Inside each hollow foam wing of a drone, a carbon sleeve ends and a thin carbon strip takes over the bending. I need a piece that ties the two together where they overlap. Two go in each wing, 55 mm apart along the span, so 8,000 a year.

In the wing's section, y runs aft from the aircraft's nose and z up from the chord plane. The sleeve is 13 mm across, centred on y 395, z 7. The strip is 2 mm thick and 6 mm high, at y 382, from z 15 to 21. The wing's upper surface is at z 20.4 at y 370 and higher further aft. The closing sheet's inner face lies at z -4.4 at y 370 and -3.6 at y 407.

At 4 g the wing bends with 7 N·m here. If the skins carried nothing, each piece would pass on 125 N, up or down. A foam rib stands beside each one.

125 N on a round tube would crush foam, so this is a job for a thin, stiff plate. I take 3 mm birch plywood, laser-cut: it glues well to both carbon and foam, and the shape is flat.

A closed 13.2 mm hole goes round the sleeve, so the load can act either way. The pressure is 125 / (13 × 3) = 3.2 N/mm². The top is at z 17, which leaves over 3 mm of foam skin above. There a notch 2.3 mm wide and 2 mm deep takes the strip's lower edge.

The plate is 37 mm wide, from y 370 to 407. Its foot follows the slope of the closing sheet, and its broad face is glued to the foam rib. Corners are rounded to 2 mm.

The weak spot is the notch. Its 18 mm² of glue would see 7 N/mm² under the full 125 N, so the strip must also be bonded along its foam bed. I would test that joint.

The model, in FreeCAD:

```python
"""Spar yoke. Closes round the sleeve and takes the strip in a notch; its face is bonded to a foam rib.

Drawn flat: x here is the brief's y (aft), y is its z (up), and z runs along the span.
"""

import FreeCAD as App
import Part
from FreeCAD import Vector

PLY = 3
SLIDE = 0.2  # play of the sleeve in its hole
CUT_PLAY = 0.3  # and of the strip in its notch
SHEET = 1.5
FLAT_AT, FLAT_RISE = (318, -7), 1.25  # the flat of the underside
UNDERSIDE = App.Placement(Vector(0, *FLAT_AT), App.Rotation(Vector(1, 0, 0), FLAT_RISE)) * App.Placement(
    Vector(0, -FLAT_AT[0], 0), App.Rotation()
)
MAIN_AT = (395, 7)
SLEEVE_D = 13
STRIP_Y = 382
STRIP_FLOOR = 15
WING_STRIP = (352, 2, 6)
YOKE_YS, YOKE_TOP, YOKE_R = (370, 407), 17, 2

front, back = YOKE_YS
feet = [(y, UNDERSIDE.multVec(Vector(0, y, SHEET)).z) for y in YOKE_YS]
corners = [Vector(x, y, 0) for x, y in (*feet, (back, YOKE_TOP), (front, YOKE_TOP))]
outline = Part.makePolygon(corners + corners[:1])
yoke = Part.Face(outline).extrude(Vector(0, 0, PLY))
yoke = yoke.makeFillet(YOKE_R, [e for e in yoke.Edges if e.BoundBox.ZLength > PLY / 2])

hole = Part.makeCylinder((SLEEVE_D + SLIDE) / 2, PLY, Vector(*MAIN_AT, 0))
notch_width = WING_STRIP[1] + CUT_PLAY
notch = Part.makeBox(notch_width, WING_STRIP[2], PLY, Vector(STRIP_Y - notch_width / 2, STRIP_FLOOR, 0))
yoke = yoke.cut(hole).cut(notch)

result = yoke
Part.show(result)
```
